A wing drive has a gear case with a frameless motor behind it. This part holds that motor. Distances are in mm, back from the joint with the gear case.
- The gear case is 90 across, with a bore of 66 and four M4 threads on a radius of 39. The screws come from the rear cap, right through.
- Heads of six gear screws reach back to the joint, out to a radius of 29.8. A gear ring stands 3 ahead of the joint.
- The front bearing, 24 × 5, lies from 4 to 9. A shaft of 15 passes through it.
- The stator, 60 × 20, is bonded in from 15 to 35.
- The cap seats at 43, with a spigot of 60 × 3.
- Motor torque is 0.18 N m. Two a year, in vacuum.

Bearing and stator must share an axis, or the rotor's air gap runs out. I therefore turn both seats from the rear in one chucking of 6061-T6; the second chucking makes the front spigot.

The body is 90 mm across, flush with the gear case. The stator's bore of 60 runs in from the rear to a shoulder at 15 and also takes the cap's spigot, so the cap is centred by the same surface. Ahead of it a 54 mm relief leads to a web with the 24 mm bearing seat. A lip of 21.4 mm bore stops the outer ring and lets the shaft through.

At the front a spigot of 65.96 mm enters the gear case by 2.5 mm and stops 0.5 short of the gear ring. It is hollowed to 61 mm, down to 1 mm behind the joint, so the gear screws' heads stay clear.

The wall is 15 mm thick because the four screws run through its whole length, in 4.5 mm holes. It is painted black.

The model, in FreeCAD:

```python
"""Motor housing. The joint with the gear case lies at z = 535, and z points forward to that case: a place so far back from the joint is at 535 less that distance."""

import math
import FreeCAD as App
import Part
from FreeCAD import Vector

NOSE_D = 90
SPLINE_SEAT = 545
DRIVE_SPLIT = 535
SPLINE_T = 7
CASE_SCREW_R = 39
STATOR_D = 60
STATOR_SEAT = 520
FRONT_BEARING = 526
CAP_SEAT = 492
CLEAR = {2: 2.4, 3: 3.4, 4: 4.5, 5: 5.5, 6: 6.6, 8: 9, 12: 13, 24: 25}


def polar(r, angle):
    return r * math.cos(math.radians(angle)), r * math.sin(math.radians(angle))


def circle_of(r, count, start=0):
    return [polar(r, start + 360 * k / count) for k in range(count)]


def turned(*outline):
    """Revolves an outline of (radius, z) about Z; a third number chamfers that corner."""
    points = []
    for k, (r, z, *chamfer_size) in enumerate(outline):
        here = Vector(r, 0, z)
        if chamfer_size:
            for p in (outline[k - 1], outline[(k + 1) % len(outline)]):
                along = (Vector(p[0], 0, p[1]) - here).normalize()
                points.append(here + along * chamfer_size[0])
        else:
            points.append(here)
    section = Part.Face(Part.makePolygon(points + [points[0]]))
    return section.revolve(Vector(0, 0, 0), Vector(0, 0, 1), 360)


def pierce(shape, holes, z0, z1):
    """Holes (x, y, diameter) from z0 to z1."""
    return shape.cut([Part.makeCylinder(d / 2, z1 - z0, Vector(x, y, z0)) for x, y, d in holes])


def sized(points, d):
    return [(x, y, d) for x, y in points]


CASE_SCREWS = circle_of(CASE_SCREW_R, 4, 45)
SPLINE_FACE = SPLINE_SEAT - SPLINE_T

r = NOSE_D / 2
housing = turned((STATOR_D / 2, CAP_SEAT, 0.5), (r, CAP_SEAT, 0.5), (r, DRIVE_SPLIT, 0.5), (32.98, DRIVE_SPLIT), (32.98, SPLINE_FACE - 0.5, 0.4), (30.5, SPLINE_FACE - 0.5), (30.5, DRIVE_SPLIT - 1), (10.7, DRIVE_SPLIT - 1), (10.7, FRONT_BEARING + 5),
                 (12, FRONT_BEARING + 5), (12, FRONT_BEARING - 2, 0.5), (27, FRONT_BEARING - 2), (27, STATOR_SEAT), (STATOR_D / 2, STATOR_SEAT))
housing = pierce(housing, sized(CASE_SCREWS, CLEAR[4]), CAP_SEAT, DRIVE_SPLIT)

result = housing
Part.show(result)
```
